A tail boom plugs into an aluminium sleeve behind a wing. The rear part of that sleeve needs a smooth cover that also guides the boom in.

Datum: the boom's axis, and the plane where the boom comes out. The boom is 44.45 mm across. The sleeve is 47.63 mm across and ends 3 mm inside the plane. Two M5 bolts cross boom and sleeve horizontally, 40 and 80 mm ahead of the plane; their heads and nuts bear 25.4 mm from the axis.

The cover starts 210 mm ahead, against a block of 56 × 54 mm with 15 mm corners. Its first 60 mm stand in a gap of the wing, about 59 mm wide.

The sleeve carries the tail's loads; the cover sees only air, sun, rain and lightly tightened bolts. Two per aircraft, 48 a year.

The cover changes from a rounded square to nearly a circle, so I print it in ASA rather than make a mould for 48 a year. It stands on its front end in the printer, which keeps the bore round.

Outside, it tapers from 56 × 54 mm to 52 × 52 mm. The 48.0 mm bore leaves 0.2 mm all round the sleeve for glue. At the mouth a lip narrows to 44.95 mm and then flares out, so the boom is led to the sleeve's bore.

The front corners would be thick lumps, so they are hollow behind 1.6 mm walls. Four lands, 18 mm wide, still hold the sleeve. The hollows end about 100 mm ahead of the mouth, clear of both bolts. Flat spot faces, 12 mm across, give their heads and nuts a square seat.

The model, in CadQuery:

```python
"""Boom fairing."""

import cadquery as cq

FAIRING_W = 56
BOOM_D = 44.45
SLEEVE_D = 47.625
SLEEVE_L = 385
MOUTH_L = 3  # the fairing's mouth guides the boom into the sleeve
BOOM_PINS = (40, 80)
FAIRING_ROWS = [(-SLEEVE_L, 56, 26, 27.5, 6), (-300, 56, 27, 27, 9), (-210, 56, 27, 27, 15), (-110, 54, 26.5, 26.5, 22), (0, 52, 26, 26, 25.5)]  # along the boom, width, above, below, corner
FAIRING_WALL, FAIRING_LAND, FAIRING_FLOOR = 1.6, 18, 2  # the fairing is hollow in its corners, and four lands hold the sleeve
SPOT_FACE = 25.4


def fairing_loft(rows):
    sections = [
        cq.Sketch()
        .push([(0, (below - above) / 2)])
        .rect(wide, above + below)
        .reset()
        .vertices()
        .fillet(corner)
        .moved(cq.Location(cq.Vector(0, 0, z)))
        for z, wide, above, below, corner in rows
    ]
    return cq.Workplane("XY").placeSketch(*sections).loft(ruled=True)


def fairing_hollow():
    """It starts in the block ahead, so it is open at this cover's front end, and runs out into the bore ahead of the boom's bolts."""
    rows = [(z, wide - 2 * FAIRING_WALL, *[size - FAIRING_WALL for size in sizes]) for z, wide, *sizes in FAIRING_ROWS[:-1]]
    rows[0] = (rows[0][0] + FAIRING_FLOOR, *rows[0][1:])
    land = cq.Workplane("XY", origin=(0, 0, -SLEEVE_L)).box(2 * FAIRING_W, FAIRING_LAND, SLEEVE_L, centered=(True, True, False))
    return (
        fairing_loft([*rows, (rows[-1][0] + 12, 46, 23, 23, 22)])
        .cut(land)
        .cut(land.rotate((0, 0, 0), (0, 0, 1), 90))
    )


def sleeved(rows):
    """A length of the fairing, in the boom's frame. This cover and the block ahead of it are printed apart, so that they don't warp; the joint is filled and painted over."""
    bore = (
        cq.Workplane("XZ")
        .polyline([
            (0, -SLEEVE_L - 1),
            (SLEEVE_D / 2 + 0.2, -SLEEVE_L - 1),
            (SLEEVE_D / 2 + 0.2, -MOUTH_L),
            (BOOM_D / 2 + 0.25, -MOUTH_L),
            (BOOM_D / 2 + 0.25, 0.5 - MOUTH_L),
            (BOOM_D / 2 + 2, 0),
            (0, 0),
        ])
        .close()
        .revolve()
    )
    return fairing_loft(rows).cut(fairing_hollow()).cut(bore)


pins = [(0, -z) for z in BOOM_PINS]
fairing = sleeved(FAIRING_ROWS[2:]).cut(
    cq.Workplane("YZ").workplane(offset=-40).pushPoints(pins).circle(5.4 / 2).extrude(80)
)
for k in (-1, 1):
    fairing = fairing.cut(
        cq.Workplane("YZ").workplane(offset=k * SPOT_FACE).pushPoints(pins).circle(6).extrude(k * 10)
    )

result = fairing
```
